This plate roofs the front half of the panel: the control bus duct, and behind it the breaker compartment. An upright sheet parts them at 450 mm. Depths are from the front posts' face, widths from the centre line.

It fits between side walls at 386 either side, front rails that end at 30 deep and a partition at 706.

- Duct lid: ends at 450 deep; 9 mm holes at 260 either side, 50 and 430 deep, for ST 8 tapping screws. Fitters work in the duct from above.
- Pressure flap: 680 wide, 470 to 700 deep. Five M8 steel bolts at 485 deep (0, 150 and 300 either side); it folds at 500. Two M4 nylon screws, 324 either side at 680 deep, break in an internal arc.
- Lifting: M16 at 362 either side, 240 deep, into blocks bolted to the walls; 2.1 kN each on average.
- Side walls: 6.1 mm holes for rivets at 100 and 650 deep, and 9 mm holes for the lifting blocks' M8 bolts at 212 and 268 deep, all 17 mm below the plate's top.

Indoors, with condensation; the panel is IP4X; 1,500 a year.

Arc gas needs a wide way out, so the rear opening is 624 × 184 mm, 0.115 m². It starts 8 mm behind the flap's fold and ends 8 mm inside its rear edge. A second opening, 624 × 340, lets hands into the bus duct. Laser cutting leaves its edges sharp, so they are deburred on both faces before the plate is folded.

The strip left between them, from 410 to 508 deep, covers the parting sheet and takes both the lid's rear screws and the flap's steel bolts. At each side 74 mm remain for the lifting points.

The plate is 2 mm galvanised steel, laser cut and folded. Lips 30 mm deep on all four edges stiffen a sheet that is mostly openings. The side lips take the rivets and the lifting blocks' bolts, so the lifting force passes from block to wall and the plate is only clamped.

The bends leave a hole at each corner, 4 mm square at the top and 2 mm square between the lips. The lid covers the front two, but the rear two lie open above the breaker compartment and would let in a 1 mm wire, which IP4X forbids. So both are filled with polyurethane sealant once the plate is riveted in. The bead also covers the gap just behind each hole, where the partition stops 2 mm short of the side wall.

M8 would find just 2 / 1.25 = 1.6 turns in the sheet, so the flap's bolts get rivet nuts. The nylon M4 screws have 2.9 turns and go into tapped holes.

The part in OpenSCAD (millimetres):

```openscad
// Top plate.

$fn = 96;

eps = 0.01;

CLEAR_8 = 9;
CLEAR_16 = 17.5;
NUT_HOLE = 11;
RIVET_HOLE = 6.1;
SHEET_SCREW_HOLE = 6.4;
T = 2;
LIP = 30;
CORNER_GAP = 0.4;
LIP_BOLT = 17;  // from a sheet's outer face to the bolts in its lips
HEIGHT = 2300;
WALL = 388;  // outer face of the side walls
INNER = WALL - T;
SPLIT = 710;
FLAP_HEIGHT = 20;
TOP = HEIGHT - FLAP_HEIGHT;
BOX_BACK = 450;  // the sheet between bus duct and breaker compartment
PARTITION = SPLIT - T;
EYE_X = 362;
FRONT_LIFT_Y = 240;
LIFT_BOLT = 28;
FLAP_BOLT_X = [[-300:150:300], [-324, 324]];
VENT_HALF = 312;
VENT_LAP = 8;
FLAP_HINGE = 30;
BREAKER_FLAP = [470, 700];
WALL_FIXING_Y = [100, 650];
LID_BOLT_X = 260;
LID_BOLT_Y = [50, 430];
VENT_RADIUS = 10;

SIDES = [-1, 1];
REAR = PARTITION - T;
WEB = [2 * INNER - 4 * T, REAR - LIP - 4 * T];  // flat sheet between the bends
MIDDLE_Y = (LIP + REAR) / 2;

function arc(r, from, to, steps = 24) =
    [for (i = [0:steps]) let (a = from + (to - from) * i / steps) [r * cos(a), r * sin(a) - 2 * T]];

// An edge flange, bent down on the +x side of the web; its ears close the corners but for a 2 mm hole.
// The rear two holes are filled with sealant once the plate is riveted in.
module flange(length) {
    rotate([90, 0, 0]) {
        linear_extrude(length, center = true)
            polygon(concat(
                [[-T, 0]],
                arc(2 * T, 90, 0),
                [[2 * T, -LIP], [T, -LIP]],
                arc(T, 0, 90),
                [[-T, -T]]
            ));
        linear_extrude(length + 2 * (T - CORNER_GAP), center = true)
            translate([T, -LIP])
                square([T, LIP - 2 * T]);
    }
}

// A sheet with flanges on all four edges.
module pan() {
    translate([-WEB[0] / 2, MIDDLE_Y - WEB[1] / 2, TOP - T])
        cube([WEB[0], WEB[1], T]);
    translate([0, MIDDLE_Y, TOP])
        for (turn = [0, 180]) {
            rotate(turn) translate([WEB[0] / 2, 0, 0]) flange(WEB[1]);
            rotate(turn + 90) translate([WEB[1] / 2, 0, 0]) flange(WEB[0]);
        }
}

module drill(d, depth = 6) {
    translate([0, 0, -depth])
        cylinder(d = d, h = depth + eps);
}

module drill_top(xs, ys, d) {
    for (x = xs, y = ys)
        translate([x, y, TOP]) drill(d);
}

module drill_walls(ys, d) {
    for (side = SIDES, y = ys)
        translate([side * INNER, y, TOP - LIP_BOLT])
            rotate([0, side * 90, 0]) drill(d);
}

module vent(depth, middle) {
    translate([0, middle, TOP - 2 * T])
        linear_extrude(3 * T)
            offset(r = VENT_RADIUS)
                square([2 * (VENT_HALF - VENT_RADIUS), depth - 2 * VENT_RADIUS], center = true);
}

module roof_holes() {
    drill_walls(WALL_FIXING_Y, RIVET_HOLE);
    // steel bolts in rivet nuts at the front, nylon screws at the rear
    drill_top(FLAP_BOLT_X[0], [BREAKER_FLAP[0] + 15], NUT_HOLE);
    drill_top(FLAP_BOLT_X[1], [BREAKER_FLAP[1] - 20], 4);
    drill_walls([FRONT_LIFT_Y - LIFT_BOLT, FRONT_LIFT_Y + LIFT_BOLT], CLEAR_8);
    drill_top([-EYE_X, EYE_X], [FRONT_LIFT_Y], CLEAR_16);
    vent(BREAKER_FLAP[1] - BREAKER_FLAP[0] - FLAP_HINGE - 2 * VENT_LAP,
         (BREAKER_FLAP[0] + FLAP_HINGE + BREAKER_FLAP[1]) / 2);
}

difference() {
    pan();
    roof_holes();
    drill_top([-LID_BOLT_X, LID_BOLT_X], LID_BOLT_Y, SHEET_SCREW_HOLE);
    vent(340, (LIP + BOX_BACK) / 2);  // for hands: deburr both faces
}
```
